The arm's hand is rolled by a small gearmotor in the wrist. This part carries the motor between the wrist's two side plates. One a year.

Datum: the centre of the motor's face, x toward the claw.
- Motor: 36 mm across, 0.43 kg, behind x = 0. It has a 21.9 mm pilot, 2 mm high, and four M3 threads 7 mm deep on a 14 mm radius, at 45°.
- A coupling, 30 mm across, runs from x 9 to 44. Its set screw at x 14.5 must be reached from below with a key.
- Side plates: inner faces at y ±35. Each has 4.5 mm holes at x 6 and 5 mm dowel holes at x 18, all at z ±13.
- The next block starts at x 48. Keep within z ±30.

The motor gives up to 6 N m either way, and its shaft must stay in line with a bearing in that next block. Dry.

Alignment with the next block matters most, so the motor's seat and its pilot bore are cut in one set-up and the place between the plates is fixed by dowels. The torque is mild: 6 N m on four screws at 14 mm is 107 N each.

The block is sawn from 6061 bar and milled, 70 mm wide to fill the gap, 50 mm high and 25 mm long. That length covers both rows of holes in the plates. The pilot bore is 22 mm. From the claw's side a 34 mm pocket goes in and leaves a 5 mm web for M3 × 10 screws, which then reach 5 mm into the motor. The pocket takes the screw heads, and the coupling turns in it with 2 mm round it.

A 6 mm hole from below leads to the coupling's set screw. Each side has two M4 threads and two 5 mm dowel holes. The plates are first screwed on with this block and the next in line on a mandrel, as the M4 screws have 0.5 mm of play in their holes. The dowel holes are then drilled and reamed through plate and block at once. They match only in that set, so the pieces are marked and kept together.

CAD program (FreeCAD, mm):

```python
"""Motor block. Here x counts from the wrist's pitch axis: the motor's face, the brief's datum, is x = 140."""

import math
import FreeCAD as App
import Part
from FreeCAD import Vector

PITCH = {3: 0.5, 4: 0.7, 5: 0.8, 6: 1, 8: 1.25, 10: 1.5, 12: 1.75}
CLEAR = {3: 3.4, 4: 4.5, 5: 5.5, 6: 6.6, 8: 9, 10: 11, 12: 13.5}
RUN_OUT = 4  # pitches drilled below a blind thread
BLOCK_Y = 35
BLOCK_Z = 25
MOTOR_RECESS = (22, 34, 5)
MOTOR_BLOCK_X = (140, 165)
COUPLING_X = (149, 184)
COUPLING_HUB = 11
DOWEL_L = 12
SIDE_T = 4
SIDE_DOWEL = 5
SIDE_THREAD = 8
SIDE_SCREWS, SIDE_DOWELS = ([(x, z) for x in row for z in (-13, 13)] for row in ((76, 146, 207), (86, 158, 216)))
UP = Vector(0, 0, 1)
PORT = Vector(1, 0, 0)
STARBOARD = Vector(-1, 0, 0)
PX = PORT
NX = STARBOARD
SIDES = (1, -1)


def polar(r, angle, x=0, y=0):
    return x + r * math.cos(math.radians(angle)), y + r * math.sin(math.radians(angle))


def circle_of(r, count, start=0, x=0, y=0):
    return [polar(r, start + 360 * k / count, x, y) for k in range(count)]


def drilled(shape, d, depth, way, spots):
    for p in spots:
        shape = shape.cut(Part.makeCylinder(d / 2, depth, Vector(*p), way))
    return shape


def stepped(shape, d, depth, core, floor, way, spots):
    """Blind holes with a narrower drilled hole and its conical tip below them."""
    for p in spots:
        start = Vector(*p)
        hole = Part.makeCylinder(d / 2, depth, start, way)
        drill = Part.makeCylinder(core / 2, floor, start, way)
        tip = Part.makeCone(core / 2, 0, 0.3 * core, start + way * floor, way)
        shape = shape.cut(hole.multiFuse([drill, tip]))
    return shape


def tapped(shape, m, depth, way, spots):
    """Blind threads, with the tap drill's hole below them."""
    core, floor = round(m - PITCH[m] + 0.01, 1), depth + RUN_OUT * PITCH[m]
    return stepped(shape, m, depth, core, floor, way, spots)


def reamed(shape, d, depth, way, spots):
    """Blind dowel holes, with the drill's hole below them."""
    core, floor = d - 0.2, depth + 0.5
    return stepped(shape, d, depth, core, floor, way, spots)


ROLL_SCREWS = circle_of(14, 4, 45)
COUPLING_SCREW_X = (COUPLING_X[0] + COUPLING_HUB / 2, COUPLING_X[1] - COUPLING_HUB / 2)
SIDE_SEAT = DOWEL_L - SIDE_T + 0.5


def side_holes(shape, x0, x1):
    for s in SIDES:
        way = Vector(0, -s, 0)
        shape = tapped(shape, 4, SIDE_THREAD, way, [(x, s * BLOCK_Y, z) for x, z in SIDE_SCREWS if x0 < x < x1])
        shape = reamed(shape, SIDE_DOWEL, SIDE_SEAT, way, [(x, s * BLOCK_Y, z) for x, z in SIDE_DOWELS if x0 < x < x1])
    return shape


x0, x1 = MOTOR_BLOCK_X
p = Part.makeBox(x1 - x0, 2 * BLOCK_Y, 2 * BLOCK_Z, Vector(x0, -BLOCK_Y, -BLOCK_Z))
p = drilled(p, MOTOR_RECESS[0], x1 - x0, PX, [(x0, 0, 0)])
p = drilled(p, CLEAR[3], x1 - x0, PX, [(x0, y, z) for y, z in ROLL_SCREWS])
p = drilled(p, MOTOR_RECESS[1], x1 - x0 - MOTOR_RECESS[2], NX, [(x1, 0, 0)])
p = drilled(p, 6, BLOCK_Z, UP, [(COUPLING_SCREW_X[0], 0, -BLOCK_Z)])  # for the coupling's set screw
p = side_holes(p, x0, x1)

result = p.removeSplitter()
Part.show(result)
```
